This arm links a fingertip holder to a curved guide and must measure the finger's push. Origin: knuckle centre; x to wrist, y across, z up. Angles run from upright, positive to the wrist. Five a year.

Two rails lie with their backs at y ±3, radii 16.7 to 24.5. Their 2 mm dowels sit at radius 19.6, −22°, and radius 21, 19°; 3.4 mm sleeves at radius 19.6, −9.5° and 5°. Bearings beside them reach radius 30.5, and their flanges, from y ±10.1 outward, 31.1. The walls' nearest faces are at y ±10, and their front edges at x −4.2. A fixed 3.8 mm pin at radius 27.5, 0°, must stop the arm 18° open and 21° closed. A drive link, 4.6 mm wide and 2.5 mm thick, runs between the rails from its pin at radius 17.5, 24°, toward the wrist, to a fork 5.4 mm high; both need room at every angle. The finger's first bone lies under the arm, and needs a cone of room: radius 14 mm at x −6, z 4, and 10.5 mm at x −42, z 14.5. Only the rails' front ends stand in it, by 3 mm, and what lies between them may hang no lower.

The fingertip holder takes a block 17 × 7.5 × 12 mm centred at x −77, z 12.8, tilted 24° so that it falls toward the tip, with an M2 cross bolt at x −77.4, z 16.1. The sensor is a 14 × 0.2 mm film, 0 to 15 N, under an 8 × 0.6 mm puck. A 6 mm spring gives 8 N at 1.5 mm, and a bonded steel cap, 8 × 0.6 mm, shuts it in from below. Loads: 7 N either way, 10 N sideways.

The film must feel the push but not the finger's exact position. The tip therefore has a fixed tongue for the film, and a carriage round it on two parallel leaves. A stud in the carriage presses the puck. Each leaf is 0.6 mm thick, 13.6 mm wide and 14 mm long between its roots.

The spring lies under the tongue and preloads the film with 8 N, so 7 N either way stays between 1 and 15 N. The carriage meets the tongue after 0.4 mm, which protects the leaves.

Arm, tongue, leaves and carriage are one resin print, grown tip up so that the leaves need no support between them. The arm widens from 17 mm at the tip to 24.5 mm at the root.

Behind it, a core fits between the rails with 0.15 mm each side for epoxy. As drawn, its lower front edge hangs too low over the finger: 4.9 mm into the cone and 8.5 mm above the cone's axis, where the rails' ends keep 10.1 mm. That edge must get a 3 mm bevel, which lifts it to 10.4 mm and leaves 1.5 mm of wall at the front dowel. The front dowel locates the arm. A curved slot, 4.5 mm wide, meets the stop pin at both ends. The arc's back is 19.4 mm wide and clears the walls by 0.3 mm.

The model, in FreeCAD:

```python
"""Finger beam."""

import FreeCAD as App
import Part
from FreeCAD import Vector
from math import atan2, cos, degrees, radians, sin, tan

SLOPE = 24  # rails and arc are drawn from a line that leans this far from upright toward the wrist
OPEN = 18
CLOSE = 21  # both from the arm as drawn to the stop pin


def turned(point, angle, origin=(0, 0)):
    c, s = cos(radians(angle)), sin(radians(angle))
    return origin[0] + point[0] * c - point[1] * s, origin[1] + point[0] * s + point[1] * c


M16 = 1.6
M2 = 2
M3 = 3
CLEAR = {M16: 1.8, M2: 2.2, M3: 3.3}
GLUE_GAP = 0.2
PIN_D = 2
PIN_FIT = 2.03
PRINT_GAP, LEAD_IN = 0.2, 0.3
RAIL_R, RAIL_T = 23.5, 2
BEARING_D = 6
PAIR_ANGLES = (0, 40)
AXLE_RADII = (RAIL_R + (RAIL_T + BEARING_D) / 2, RAIL_R - (RAIL_T + BEARING_D) / 2)
AXLES = [(r, a) for a in PAIR_ANGLES for r in AXLE_RADII]
STOP_R, STOP_ANGLE = AXLES[0]
STOP_D = 3.8
STOP_SLOT = 4.5
CRANK_R = 17.5
WEB_Y = (3, 5)
WEB_R = 16.7
RAIL_SCREWS, RAIL_DOWELS = [(19.6, -33.5), (19.6, -19)], [(19.6, -46), (21, -5)]  # radius, angle from the line at SLOPE: add 24 for the angle from upright
SLEEVE_D, RAIL_GLUE = 3.4, 0.15
TIP, TIP_SLOPE = (-77, 15.2), 24  # the sensing spot: a runs from it along the beam toward the knuckle, u square to that and up
BEAM_W, ROOT_W, BEAM_EDGE = 17, 24.5, 1.8
BEAM_TOP, BEAM_BOTTOM, BEAM_FRONT = 0.9, -5.3, 5.5
BEAM_KNEE, BEAM_UNDER_KNEE = 37.8, 38.6
ROOT_TOP, ROOT_TOE, FLARE_X = (-16, 31.8), (-9.4, 11.6), -39
ARCH = [((-6, 4), 14), ((-42, 14.5), 10.5)]  # room for the finger's first bone
ROOT_POCKET, POCKET_W = [(-36, 26.5, 1), (-17, 26.5, 2), (-15, 10, 0), (-36, 10, 0)], 13.5
ROOT_DRAIN, DRAIN_D = (-13.2, 16), 1.3
ARC_R, ARC_W, ARC_LIP_R, ARC_ROOT, ARC_END = 32, 19.4, 30.9, -58, 33
LINK_ROOM = 3
FILM_W, FILM_T, FILM_U, FILM_LIFT = 14, 0.2, -2.3, 14
FILM_DIP_X = 18
CHANNEL_W, CHANNEL_H = FILM_W + 0.5, 0.9
TONGUE_END, TONGUE_BOTTOM, FLOAT = -6, -4.3, 0.4
LEAF_W, LEAF_T, LEAF_ROOT, LEAF_TOP, HOOD_U = 13.6, 0.6, 19, -0.3, 0.15
SLIT_END = LEAF_ROOT + 2  # beyond the leaves' root, where it makes no notch in them
CARRIAGE_A, CARRIAGE_U = (-7, 5), (-5.9, 1.6)
PUCK_D, PUCK_H, STUD_D, STUD_H = 8, 0.6, 2, 0.3
SPRING_D = 6
SPRING_FITTED = 1.5
SPRING_U = CARRIAGE_U[0] + PUCK_H
THIMBLE_BOLT = (0, 1)


def polar(r, angle):
    """A point at this angle from the upright, leaning toward the wrist."""
    return r * sin(radians(angle)), r * cos(radians(angle))


def from_drive(s, n):
    return turned((s, n), -SLOPE)


def from_tip(a, u):
    return turned((a, u), TIP_SLOPE, TIP)


def outline(corners):
    """A polygon from (x, y, corner radius)."""
    bends = []
    for i, (x, y, r) in enumerate(corners):
        before, after = corners[i - 1], corners[(i + 1) % len(corners)]
        corner = Vector(x, y, 0)
        back = (Vector(before[0], before[1], 0) - corner).normalize()
        ahead = (Vector(after[0], after[1], 0) - corner).normalize()
        angle = back.getAngle(ahead) / 2
        inward = (back + ahead).normalize()
        bends.append((corner + back * (r / tan(angle)), corner + inward * (r / sin(angle) - r), corner + ahead * (r / tan(angle)), r))
    edges = []
    for i, (start, middle, end, r) in enumerate(bends):
        edges.append(Part.LineSegment(bends[i - 1][2], start).toShape())
        if r:
            edges.append(Part.Arc(start, middle, end).toShape())
    return Part.Face(Part.Wire(edges))


def slab(corners, y0, y1):
    """Extrudes a side view from y0 to y1."""
    face = outline(corners).rotated(Vector(0, 0, 0), Vector(1, 0, 0), 90).translated(Vector(0, y0, 0))
    return face.extrude(Vector(0, y1 - y0, 0))


def bore(places, d, y0, y1):
    """Round holes, or bosses, from y0 to y1."""
    return [Part.makeCylinder(d / 2, y1 - y0, Vector(x, y0, z), Vector(0, 1, 0)) for x, z in places]


def sector(r0, r1, a0, a1, width, round_ends=False):
    """A piece of a ring around the Y axis, between two angles from the upright."""
    def at(r, angle, beyond=0):
        (x, z), (dx, dz) = polar(r, angle), polar(beyond, angle + 90)
        return Vector(x + dx, -width / 2, z + dz)

    middle, reach, a = (r0 + r1) / 2, (r1 - r0) / 2, (a0 + a1) / 2
    outer = Part.Arc(at(r1, a0), at(r1, a), at(r1, a1))
    inner = Part.Arc(at(r0, a1), at(r0, a), at(r0, a0))
    if round_ends:
        end = Part.Arc(at(r1, a1), at(middle, a1, reach), at(r0, a1))
        start = Part.Arc(at(r0, a0), at(middle, a0, -reach), at(r1, a0))
    else:
        end = Part.LineSegment(at(r1, a1), at(r0, a1))
        start = Part.LineSegment(at(r0, a0), at(r1, a0))
    wire = Part.Wire([curve.toShape() for curve in (outer, end, inner, start)])
    return Part.Face(wire).extrude(Vector(0, width, 0))


def slot(p, q, r, depth):
    """A round-ended slot between two centres."""
    out = (q - p).normalize() * r
    across = depth.cross(out).normalize() * r
    curves = [Part.LineSegment(p + across, q + across), Part.Arc(q + across, q + out, q - across),
              Part.LineSegment(q - across, p - across), Part.Arc(p - across, p - out, p + across)]
    return Part.Face(Part.Wire([curve.toShape() for curve in curves])).extrude(depth)


def film_corners():
    """The film's underside: its bend over the beam's knee, and the dip before the arc."""
    dip = ARC_R / cos(radians(FILM_LIFT)) - FILM_DIP_X * tan(radians(FILM_LIFT))
    return [(*from_tip(BEAM_KNEE, FILM_U), 10), (-FILM_DIP_X, dip, 25)]


def ribbon(corners, width, thickness):
    """A flat band that lies on a rounded polyline in the middle plane."""
    slopes = [atan2(q[1] - p[1], q[0] - p[0]) for p, q in zip(corners, corners[1:])]
    slopes = [slopes[0], *slopes, slopes[-1]]
    upper = []
    for (x, z, r), before, after in zip(corners, slopes, slopes[1:]):
        lean, reach = (before + after) / 2, thickness / cos((after - before) / 2)
        if r:
            r += thickness if after < before else -thickness
        upper.append((x - reach * sin(lean), z + reach * cos(lean), r))
    return slab([*corners, *upper[::-1]], -width / 2, width / 2)


def tip_slab(along, up, width, r=0):
    """A block in the beam's tip, between two values of a and two of u."""
    return slab([(*from_tip(along[i], up[k]), r) for i, k in ((0, 0), (1, 0), (1, 1), (0, 1))], -width / 2, width / 2)


def load_cell(beam):
    """What the beam's tip has for the film: two leaves, the carriage that they guide, and the tongue between them"""
    (a0, a1), (low, high) = CARRIAGE_A, CARRIAGE_U
    floor, stud = TONGUE_BOTTOM - FLOAT, FILM_U + FILM_T + PUCK_H
    leaves, free = [(LEAF_TOP - LEAF_T, LEAF_TOP), (floor - LEAF_T, floor)], (a1, LEAF_ROOT)
    tip = App.Placement(Vector(TIP[0], 0, TIP[1]), App.Rotation(Vector(0, 1, 0), -TIP_SLOPE))
    # Three slots and a round-ended slit down each side free the leaves: the upper one under a hood, the lower one flush with the beam's underside
    for up in ((LEAF_TOP, HOOD_U), (FILM_U, leaves[0][0]), (floor, TONGUE_BOTTOM)):
        beam = beam.cut(tip_slab(free, up, CHANNEL_W, 0.18))
    slit_r = (CHANNEL_W - LEAF_W) / 4
    for u0, u1 in ((FILM_U + 0.2, HOOD_U), (low, TONGUE_BOTTOM)):
        for y in (-(CHANNEL_W + LEAF_W) / 4, (CHANNEL_W + LEAF_W) / 4):
            slit = slot(Vector(a1 + slit_r, y, u0), Vector(SLIT_END - slit_r, y, u0), slit_r, Vector(0, 0, u1 - u0))
            beam = beam.cut(slit.transformed(tip.toMatrix()))
    # The carriage: a sleeve with a lead-in, notched for the fingertip holder's bolt
    carriage = tip_slab(CARRIAGE_A, CARRIAGE_U, BEAM_W)
    to_tip = tip.inverse()
    carriage = carriage.makeChamfer(LEAD_IN, [e for e in carriage.Edges if to_tip.multVec(e.CenterOfMass).x < a0 + 0.01])
    carriage = carriage.cut(tip_slab((a0 - 1, a1 + 1), (floor, stud + STUD_H), FILM_W + 2 * FLOAT))
    bolt_a, bolt_u = THIMBLE_BOLT
    notch = slot(Vector(bolt_a, -BEAM_W, bolt_u), Vector(bolt_a, -BEAM_W, 2 * high - bolt_u), CLEAR[M2] / 2, Vector(0, 2 * BEAM_W, 0))
    carriage = carriage.cut(notch.transformed(tip.toMatrix()))
    beam = beam.fuse(carriage)
    for up in leaves:
        beam = beam.fuse(tip_slab((a1 - 0.5, BEAM_FRONT + 0.5), up, LEAF_W))
    beam = beam.fuse(tip_slab((TONGUE_END, BEAM_FRONT + 0.5), (TONGUE_BOTTOM, FILM_U), FILM_W))
    # The stud over the puck, the spring's way through the floor into its seat, and the cap's recess
    beam = beam.fuse(Part.makeCylinder(STUD_D / 2, STUD_H + 0.1, Vector(0, 0, stud)).transformed(tip.toMatrix())).removeSplitter()
    for d, u, height in ((SPRING_D + 2 * PRINT_GAP, SPRING_U, SPRING_FITTED), (PUCK_D + GLUE_GAP, low, PUCK_H)):
        beam = beam.cut(Part.makeCylinder(d / 2, height, Vector(0, 0, u)).transformed(tip.toMatrix()))
    return beam


half = ROOT_W / 2
film = film_corners()

# The angled beam, which widens and deepens toward the knuckle
beam = slab([(*from_tip(BEAM_FRONT, BEAM_TOP), 0), (*from_tip(BEAM_KNEE, BEAM_TOP), 8), (*ROOT_TOP, 0), (*ROOT_TOE, 2),
             (*from_tip(BEAM_UNDER_KNEE, BEAM_BOTTOM), 7), (*from_tip(BEAM_FRONT, BEAM_BOTTOM), 0)], -half - 1, half + 1)
plan = [(TIP[0], BEAM_W / 2, 0), (FLARE_X, BEAM_W / 2, 30), (ROOT_TOP[0] - 3, half, 15), (0, half, 0)]
beam = beam.common(outline([*plan, *((x, -y, r) for x, y, r in plan[::-1])]).extrude(Vector(0, 0, 40)))
front = from_tip(BEAM_FRONT, BEAM_BOTTOM)[0]
root_edge = Vector(ROOT_TOP[0], 0, ROOT_TOP[1])
# The upright edges in the sides only join tangent faces
beam = beam.makeFillet(BEAM_EDGE, [e for e in beam.Edges if e.CenterOfMass.x > front and (
    (abs(e.CenterOfMass.y) > 1 and e.BoundBox.XLength > 0.01) or (e.CenterOfMass - root_edge).Length < 0.1)])
(a, r0), (b, r1) = ARCH
axis = Vector(b[0] - a[0], 0, b[1] - a[1])
beam = beam.cut(Part.makeCone(r0, r1, axis.Length, Vector(a[0], 0, a[1]), axis))
beam = beam.cut(slab(ROOT_POCKET, -POCKET_W / 2, POCKET_W / 2))
beam = beam.cut(bore([ROOT_DRAIN], DRAIN_D, -half, half)[0])

# The arc: a core between the rails, a back on top of them, and a lip that carries the film and covers the bearings
core, back, lip = [sector(r, ARC_R, ARC_ROOT + SLOPE, ARC_END + SLOPE, w) for r, w in (
    (WEB_R, 2 * (WEB_Y[0] - RAIL_GLUE)), (RAIL_R + RAIL_T / 2 + 0.1, 2 * WEB_Y[1]), (ARC_LIP_R, ARC_W))]
ramp = slab([(*film[1][:2], 0), (*polar(ARC_R, -FILM_LIFT), 0), (*polar(ARC_LIP_R + 0.3, -FILM_LIFT), 0),
             (*polar(ARC_LIP_R + 0.3, ARC_ROOT + SLOPE), 0)], -ARC_W / 2, ARC_W / 2)
arc = core.fuse(back).fuse(lip).fuse(ramp).removeSplitter()
link = [(-LINK_ROOM, LINK_ROOM, LINK_ROOM), (40, LINK_ROOM, 0), (40, -15, 0), (-LINK_ROOM, -15, 0)]
arc = arc.cut(slab([(*turned((x, z), OPEN - SLOPE, from_drive(0, CRANK_R)), r) for x, z, r in link], -half, half))
beam = beam.fuse(arc).removeSplitter()

# The slot whose ends meet the stop pin
short = degrees((STOP_SLOT - STOP_D) / 2 / STOP_R)
beam = beam.cut(sector(STOP_R - STOP_SLOT / 2, STOP_R + STOP_SLOT / 2, STOP_ANGLE - OPEN + short, STOP_ANGLE + CLOSE - short, 2 * half, True))

# The front dowel places the beam; the sleeves and the rear dowel pass with room for the epoxy
front_dowel, rear_dowel = [polar(r, angle + SLOPE) for r, angle in RAIL_DOWELS]
holes = bore([polar(r, angle + SLOPE) for r, angle in RAIL_SCREWS], SLEEVE_D + GLUE_GAP, -half, half)
holes += bore([rear_dowel], PIN_D + 1, -half, half)
holes += bore([front_dowel], PIN_FIT, -WEB_Y[0], WEB_Y[0])
holes.append(Part.makeCone(PIN_FIT / 2 + LEAD_IN, PIN_FIT / 2 - LEAD_IN, 2 * LEAD_IN,
                           Vector(front_dowel[0], WEB_Y[0] - RAIL_GLUE, front_dowel[1]), Vector(0, -1, 0)))
for hole in holes:
    beam = beam.cut(hole)

beam = load_cell(beam)
beam = beam.cut(ribbon([(*from_tip(LEAF_ROOT - 1, FILM_U), 0), *film, (*polar(ARC_R, -FILM_LIFT), 0)], CHANNEL_W, CHANNEL_H))

result = beam.removeSplitter()
Part.show(result)
```
